Five of these scoops close into the bowl of a scrap grapple, 72 degrees apart, each welded to the inner edges of two side plates that stand 86 mm apart and 111.4 mm over their outsides. Those edges follow a 243.5 mm radius, centred 170 mm from the grapple's axis, from 40 degrees above level to 74 degrees below; they run on straight for 121 mm, to 1 mm short of a tooth with a tongue 24 mm wide and 10 mm long, and at the upper end straight on from the curve for 255 mm, the last 20 mm between lugs. Under the lower flat, between the side plates, lies a backing plate 15.88 mm thick; it is welded to scoop and tooth, runs on 65 mm under the tooth and carries the tooth's bending across the joint. The tip is pressed with up to 22 kN, scrap scours the inside, the tines have 2 mm of side play, weight matters more than holding fine material, and 600 are needed a year.

Scouring on the inside calls for wear steel of 450 HB, and 9.53 mm of it. One pointed blank is laser-cut and rolled only in its middle, to 234 mm inside radius over 114 degrees. Both ends stay flat, as the side plates' edges ask.

The width follows the load. The neck only closes the box between the side plates, so it is as wide as they are, and 85.6 mm at the end to fit between the lugs. Lower down, wings spread to about 430 mm and then taper to 328 mm at the end of the roll and 158 mm at the tooth. Along that lower flat, neighbouring shells stay 10 mm apart, far more than the side play. Higher up the gap opens, to about 47 mm at 50 degrees below level. Fine material is lost there, and weight is saved.

A notch 24.4 mm wide takes the tooth's tongue, so the tooth centres itself for welding.

The model, in CadQuery:

```python
"""Shell. The origin is the tine's pivot, 210 mm out from the grapple's axis; x points outward, z up."""

from math import acos, atan2, cos, degrees, dist, radians, sin, sqrt, tan
import cadquery as cq

TINES = 5
PITCH = 360 / TINES
PIVOT_R = 210
HEAVY = 12.7
MEDIUM = 9.53
SHELL_T = MEDIUM
CUT_PLAY = 0.4  # of a spigot or tab in a laser-cut hole
SIDE_IN = 43
SIDE_OUT = SIDE_IN + HEAVY
BOWL, BOWL_R = (-40, -403), 234  # centre and inner radius of the shell's roll
ROLL_FROM, ROLL_TO = 40, -74
NECK_L = 255
POINT_L = 122
SEAM = 10  # between two shells
WING_ROOT, WING_FLANK, WING_CORNER, WING_BELLY = 30, (2, 134), (-17, 215), (-50, 204)  # (angle on the roll, half width)
WING_CORNER_R = 60
NECK_LUG_L = 20
TONGUE_W = 24
TONGUE_L = 10


def polar(centre, r, angle):
    return (centre[0] + r * cos(radians(angle)), centre[1] + r * sin(radians(angle)))


def bearing_of(a, b):
    return degrees(atan2(b[1] - a[1], b[0] - a[0]))


def circle_through(a, b, c):
    arc = cq.Edge.makeThreePointArc(cq.Vector(*a), cq.Vector(*b), cq.Vector(*c))
    centre = arc.arcCenter()
    return (centre.x, centre.y), arc.radius()


NEUTRAL_R = BOWL_R + SHELL_T / 2


def along_roll(angle):
    """Length of the shell's blank from the start of the roll to that angle."""
    return radians(ROLL_FROM - angle) * NEUTRAL_R


def seam_half_width(down, rise=0):
    """Half the tine's width so far below the roll, and so far above the shell's lower flat."""
    radius = PIVOT_R + polar(polar(BOWL, BOWL_R - rise, ROLL_TO), down, ROLL_TO - 90)[0]
    return radius * tan(radians(PITCH / 2)) - SEAM / 2 / cos(radians(PITCH / 2))


def wing_edges():
    """A wing's hollow flank, rounded corner and belly, each through three points (angle on the roll, half width)."""
    start, end = (WING_ROOT, SIDE_OUT), (ROLL_TO, seam_half_width(0))
    (flank, flank_r), (belly, belly_r) = (circle_through(*[(along_roll(a), y) for a, y in edge]) for edge in ((start, WING_FLANK, WING_CORNER), (WING_CORNER, WING_BELLY, end)))
    a, b, c = flank_r + WING_CORNER_R, belly_r - WING_CORNER_R, dist(flank, belly)
    centre = polar(flank, a, bearing_of(flank, belly) + degrees(acos((a**2 + c**2 - b**2) / (2 * a * c))))
    first, last = bearing_of(centre, flank), bearing_of(belly, centre)
    corner = [(ROLL_FROM - degrees(x / NEUTRAL_R), y) for x, y in (polar(centre, WING_CORNER_R, angle) for angle in (first, (first + last) / 2, last))]
    return [[start, WING_FLANK, corner[0]], corner, [corner[2], WING_BELLY, end]]


WING_EDGES = wing_edges()


def across_roll(angle):
    """The plane across the shell at that angle: x outward from the roll's axis, z toward the tip."""
    return cq.Plane(
        origin=(BOWL[0], 0, BOWL[1]),
        xDir=(cos(radians(angle)), 0, sin(radians(angle))),
        normal=(sin(radians(angle)), 0, -cos(radians(angle))),
    )


def on_roll(angle):
    """The plane that touches the shell's inside at that angle: x toward the tip, z into the bowl."""
    across = across_roll(angle)
    return cq.Plane(origin=across.origin + across.xDir * BOWL_R, xDir=across.zDir, normal=across.xDir * -1)


def wing(edge, steps=8):
    """The room between a wing's two edges, which are arcs in the blank."""
    centre, r = circle_through(*[(along_roll(a), y) for a, y in edge])
    up = 1 if edge[1][1] > centre[1] else -1
    sections = []
    for k in range(steps + 1):
        angle = edge[0][0] + (edge[2][0] - edge[0][0]) * k / steps
        half_width = centre[1] + up * sqrt(r**2 - (along_roll(angle) - centre[0]) ** 2)
        sections.append(cq.Workplane(across_roll(angle)).moveTo(NEUTRAL_R, 0).rect(2 * SHELL_T, 2 * half_width).val())
    return cq.Solid.makeLoft(sections)


def rolled(first, last, half_width):
    return (
        cq.Workplane(across_roll(first))
        .moveTo(NEUTRAL_R, 0)
        .rect(SHELL_T, 2 * half_width)
        .revolve(first - last, (0, 0, 0), (0, -1, 0))
    )


wings = [rolled(ROLL_FROM, ROLL_TO - 5, 2 * WING_CORNER[1]).intersect(wing(edge)) for edge in WING_EDGES]
throat = rolled(ROLL_FROM, WING_ROOT, SIDE_OUT)

neck = (
    cq.Workplane(on_roll(ROLL_FROM))
    .moveTo(-(NECK_L - NECK_LUG_L) / 2, 0)
    .rect(NECK_L - NECK_LUG_L, 2 * SIDE_OUT)
    .extrude(-SHELL_T)
    .moveTo(-NECK_L / 2, 0)
    .rect(NECK_L, 2 * SIDE_IN - CUT_PLAY)
    .extrude(-SHELL_T)
)

point = (
    cq.Workplane(on_roll(ROLL_TO))
    .polyline([(x, s * seam_half_width(x)) for x, s in ((0, -1), (POINT_L, -1), (POINT_L, 1), (0, 1))])
    .close()
    .extrude(-SHELL_T)
    .moveTo(POINT_L, 0)
    .rect(2 * TONGUE_L + CUT_PLAY, TONGUE_W + CUT_PLAY)
    .cutBlind(-SHELL_T)
)

shell = neck
for piece in (throat, *wings, point):
    shell = shell.union(piece)

result = shell
```
